Behind each rear wheel of a hospital vehicle, the 3 mm ABS lower shell needs a hold on the steel frame that stands a 200 N push from a foot. The frame offers a level bracket with two M5 threads: the second lies 80 mm behind the first and 35 mm nearer the vehicle's middle, and the bracket's edge runs 15 mm outboard of the first and 11.5 mm outboard of the second. The shell's upright inner face passes 84 mm outboard of the first thread, almost straight, and is free of the wheel's bulge from about 30 mm ahead of that thread; screws go in from above before the upper covers are fitted, and 300 pieces are wanted a year.

Bracket and screws lie level and the shell stands upright, so a flat shelf between them needs no bends. It is cut from 10 mm ABS sheet, the shell's own plastic, which makes the bond simple.

The shelf is 110 mm long and about 127 mm deep. Its outer edge is cut square to the shell's inner curve, with 0.1 mm for adhesive at the top. The shell widens downward, so the gap grows to about 0.7 mm at the underside; it takes a gap-filling adhesive, such as a two-part methacrylate, and not a thin solvent cement. Filled, the edge gives 110 × 10 = 1,100 mm² of bond. A foot's 200 N then means about 0.2 MPa, and it acts in the plane of the sheet, where the shelf is stiffest.

Two M5 screws in 5.5 mm holes keep it from swinging round either one. Their clearance is only 0.25 mm each way, and a formed shell over a metre long, as this one is, can be out by a millimetre or more. So the shelf is bonded in with its holes pinned in a jig that stands for the bracket: the adhesive fills what the shell is too wide, and the shelf's edge is dressed back where the shell comes tight.

Because the part is flat and drilled straight through, it serves the other side when turned over. One cutting file covers both.

CAD program (CadQuery, mm):

```python
"""Tail lug: the shelf that is bonded into the lower shell behind the wheel, and screwed down on the bracket.

It is drawn in its place on the vehicle: x runs rearward, y = 0 is the vehicle's middle and z = 0 the floor.
The bracket's first thread is at x 1340, y -182, and its top at z 160.
"""

import math
import cadquery as cq

WALL = 3                          # of all formed covers
GLUE = 0.1                        # bond line
BASE_ROWS = [(-24, 518, 1345, 272, 30, 90), (10, 503, 1400, 272, 30, 90), (50, 486, 1462, 272, 30, 90), (90, 482, 1508, 272, 30, 90), (135, 489, 1546, 271, 32, 90), (175, 509, 1566, 269, 40, 90),
             (205, 543, 1574, 262, 55, 90), (226, 610, 1578, 253, 70, 90), (262, 722, 1580, 236, 80, 90), (300, 800, 1580, 216, 90, 90), (345, 862, 1580, 192, 90, 90)]
LEAN = 0.03                       # draft of the walls that run in from a half shell's rim


def running(steps):
    """The length run at the start and after each step."""
    run = [0]
    for step in steps:
        run.append(run[-1] + step)
    return run


def step_at(run, s):
    """The index of the step in which the length s falls."""
    return min(sum(r <= s for r in run), len(run) - 1) - 1


def resampled(points, count, weight):
    """Points at even steps of length and turning along a fine line; weight is mm for each radian."""
    ways = [[b - a for a, b in zip(p, q)] for p, q in zip(points, points[1:])]
    sizes = [math.hypot(*w) for w in ways]
    units = [[v / s for v in w] for w, s in zip(ways, sizes)]
    turns = [math.dist(a, b) for a, b in zip(units[:1] + units, units)]
    for _ in range(len(turns) // 2 if weight else 0):
        turns = [(a + 2 * b + c) / 4 for a, b, c in zip(turns[:1] + turns, turns, turns[1:] + turns[-1:])]
    run = running(s + weight * t for s, t in zip(sizes, turns))
    out = []
    for k in range(count + 1):
        s = run[-1] * k / count
        i = step_at(run, s)
        out.append([a + w * (s - run[i]) / (run[i + 1] - run[i]) for a, w in zip(points[i], ways[i])])
    return out


def faired(rows, count, weight=60):
    """Rows on curves that pass through the given ones and never overshoot them."""
    steps = [math.dist(a, b) for a, b in zip(rows, rows[1:])]
    rates = [[(v - u) / h for u, v in zip(a, b)] for a, b, h in zip(rows, rows[1:], steps)]
    slopes = [rates[0], *([2 * p * q / (p + q) if p * q > 0 else 0 for p, q in zip(a, b)] for a, b in zip(rates, rates[1:])), rates[-1]]
    run, fine = running(steps), []
    for i in range(201):
        k = step_at(run, run[-1] * i / 200)
        h = steps[k]
        t = (run[-1] * i / 200 - run[k]) / h
        fine.append([(1 + 2 * t) * (1 - t) ** 2 * a + t * (1 - t) ** 2 * h * p + t * t * (3 - 2 * t) * b + t * t * (t - 1) * h * q
                     for a, b, p, q in zip(rows[k], rows[k + 1], slopes[k], slopes[k + 1])])
    return resampled(fine, count, weight)


def quarter(a, b, r):
    """A quarter of a full oval, a by b, whose corner is about r round."""
    p, q = max(2, 2.37 * a / r), max(2, 2.37 * b / r)
    fine = []
    for k in range(81):
        u, v, low, high = math.cos(k * math.pi / 160), math.sin(k * math.pi / 160), 0.9, 1.5
        for _ in range(22):
            size = (low + high) / 2
            low, high = (size, high) if abs(size * u) ** p + (size * v) ** q < 1 else (low, size)
        fine.append((a * size * u, b * size * v))
    return resampled(fine, 12, (a + b) / 3)


def oval(u0, u1, half, r0, r1, bow=0, lean=0):
    """A closed outline from u0 to u1. bow crowns the end at u0, lean draws both ends in from the middle line."""
    a, mid = (u1 - u0) / 2, (u0 + u1) / 2
    side = quarter(a, half, r1)[:-1] + [(-u, v) for u, v in quarter(a, half, r0)[::-1]]
    ring = side + [(u, -v) for u, v in side[-2:0:-1]]
    return [(mid + u - u / a * lean * abs(v) + bow * (v / half) ** 2 * ((1 - u / a) / 2) ** 2, v) for u, v in ring]


def rings_of(rows, step, **shape):
    """Outlines through the rows, at even steps over the skin: a loft through uneven sections bulges."""
    given = [[c for u, v in oval(*row[1:], **shape) for c in (u, v, row[0])] for row in rows]
    length = sum(math.dist(a, b) for a, b in zip(given, given[1:])) / math.sqrt(len(given[0]) / 3)
    return [[cq.Vector(*ring[k:k + 3]) for k in range(0, len(ring), 3)] for ring in faired(given, round(length / step), 0)]


def hull(rows, wall=0.0, step=12, **shape):
    """A smooth solid through rows. With wall: the room inside."""
    rings = rings_of(rows, step, **shape)
    last = len(rings) - 1
    ends = {0: rows[0][0], last: rows[-1][0]}
    wires = []
    for k, ring in enumerate(rings):
        below, above = rings[max(k - 1, 0)], rings[min(k + 1, last)]
        inner = []
        for i, p in enumerate(ring):
            out = (ring[(i + 1) % len(ring)] - ring[i - 1]).cross(above[i] - below[i]).normalized()
            q = p - out * wall
            inner.append(cq.Vector(q.x, q.y, ends.get(k, q.z)))
        wires.append(in_halves(inner))
    return cq.Solid.makeLoft(wires)


def in_halves(p):
    """A smooth ring through points, as two edges."""
    n = len(p) // 2
    ways = [(p[1] - p[-1]) * 0.5, (p[n + 1] - p[n - 1]) * 0.5]
    return cq.Wire.assembleEdges([
        cq.Edge.makeSpline(half, tangents=ends, parameters=list(range(n + 1)), scale=False)
        for half, ends in ((p[:n + 1], ways), (p[n:] + p[:1], ways[::-1]))
    ])


CLEARANCE = {3: 3.4, 4: 4.5, 5: 5.5, 6: 6.6, 8: 9, 10: 11}

SIDE_TOP = 160
LUG_T = 10
TAIL_SCREWS = [(1340, -182), (1420, -147)]

# the lug's top, trimmed where it meets the shell
top = (
    cq.Workplane("XY", origin=(1381, -218, SIDE_TOP))
    .rect(110, 160)
    .extrude(LUG_T)
    .edges("|Z").fillet(4)
    .faces(">Z").val()
)
room = hull(BASE_ROWS, WALL + GLUE, bow=3, lean=LEAN, step=16)
outline = top.intersect(room).Faces()[0].translate(cq.Vector(0, 0, -LUG_T))

result = (
    cq.Workplane(obj=cq.Solid.extrudeLinear(outline, cq.Vector(0, 0, LUG_T)))
    .faces(">Z").workplane(origin=(0, 0, 0))
    .pushPoints(TAIL_SCREWS)
    .hole(CLEARANCE[5])
)
```
